The cabinet tower of a driverless forklift needs a beam across its top, used at two places along the roof.

Measured from the centre line, it rests on two 40 x 40 mm posts centred at 550 mm either side. Its ends meet two lengthwise roof beams whose inner faces are at 582 mm and which are 80 mm high, from the posts' tops upward. The aluminium roof lies 3 mm above those beams and is held down from above by three M8 screws, at the middle and 480 mm to each side.

Besides the roof, allow for a mechanic leaning on the middle with 1 kN. Cables pass below it, and the inside of the cabinet must stay dry. 300 a year.

Stiffness comes almost free here, since the neighbouring beams are already 80 mm high. A box tube of 80 x 40 x 4 mm in S235 matches their height and the posts' width, so every joint is a plain butt or a flat seat. With 1 kN at the middle of the 1,100 mm between posts, bending is 275 N m, which gives about 20 MPa at the screw hole.

The tube is sawn square to 1,164 mm, exactly the distance between the lengthwise beams, and is welded and painted with the tower.

A 4 mm wall is too thin to tap for M8. The top wall therefore has three 11.1 mm holes for blind rivet nuts, at the middle and 480 mm to each side. They go through the top wall only, so the underside stays closed.

The model, in build123d:

```python
"""Cross tube. Heights count from the floor; the posts' tops are at 2312 mm."""

from math import radians, sin, tan
from build123d import *

HALF = 625  # half the width of the tower
SKIN_T = 3
SKIN_IN = HALF - SKIN_T
POST = 40
TUBE_WALL = 4
HEADER_Z = (2312, 2392)
ROOF_SCREW_Y = (-480, 0, 480)
X, Y, Z = Vector(1, 0, 0), Vector(0, 1, 0), Vector(0, 0, 1)
CUT = Mode.SUBTRACT
RIVET_HOLE = {4: 6.1, 5: 7.1, 6: 9.1, 8: 11.1}  # for blind rivet nuts, where a wall is too thin to tap


def outline(corners):
    """A face through corners (u, v), or (u, v, radius) where they are rounded."""
    spans, edges = [], []
    for k, (u, v, *radius) in enumerate(corners):
        here = Vector(u, v)
        if radius:
            a, b = ((Vector(*corners[n % len(corners)][:2]) - here).normalized() for n in (k - 1, k + 1))
            r, half = radius[0], radians(a.get_angle(b)) / 2
            spans.append((here + a * (r / tan(half)), here + (a + b).normalized() * (r / sin(half) - r), here + b * (r / tan(half))))
        else:
            spans.append((here,))
    for span, following in zip(spans, spans[1:] + spans[:1]):
        if len(span) == 3:
            edges.append(Edge.make_three_point_arc(*span))
        if (following[0] - span[-1]).length > 1e-5:
            edges.append(Edge.make_line(span[-1], following[0]))
    return Face(Wire(edges))


def rectangle(us, vs, r=0):
    return outline([(u, v, r) if r else (u, v) for u, v in ((us[0], vs[0]), (us[1], vs[0]), (us[1], vs[1]), (us[0], vs[1]))])


def span(size, middle=0):
    return middle - size / 2, middle + size / 2


def plane_across(axis, place=0):
    return Plane.YZ.offset(place) if axis is X else Plane.XZ.offset(-place) if axis is Y else Plane.XY.offset(place)


def plate(sketch, axis, ends, mode=Mode.ADD):
    faces = sketch if isinstance(sketch, list) else [sketch]
    extrude([plane_across(axis, min(ends)) * face for face in faces], amount=abs(ends[1] - ends[0]), dir=axis, mode=mode)


def rounds(spots, d, axis, ends, mode=Mode.ADD):
    plate([Pos(*spot) * Face(Wire.make_circle(d / 2)) for spot in spots], axis, ends, mode)


def holes(spots, d, axis, ends):
    rounds(spots, d, axis, ends, CUT)


def box_tube(us, vs, axis, ends):
    plate(rectangle(us, vs, 2 * TUBE_WALL), axis, ends)
    plate(rectangle((us[0] + TUBE_WALL, us[1] - TUBE_WALL), (vs[0] + TUBE_WALL, vs[1] - TUBE_WALL), TUBE_WALL), axis, ends, CUT)


def roof_tube(half_length):
    box_tube(span(POST), HEADER_Z, Y, span(2 * half_length))
    holes([(0, y) for y in ROOF_SCREW_Y], RIVET_HOLE[8], Z, (HEADER_Z[1] - TUBE_WALL, HEADER_Z[1]))


with BuildPart() as p:
    roof_tube(SKIN_IN - POST)

result = p.part
```
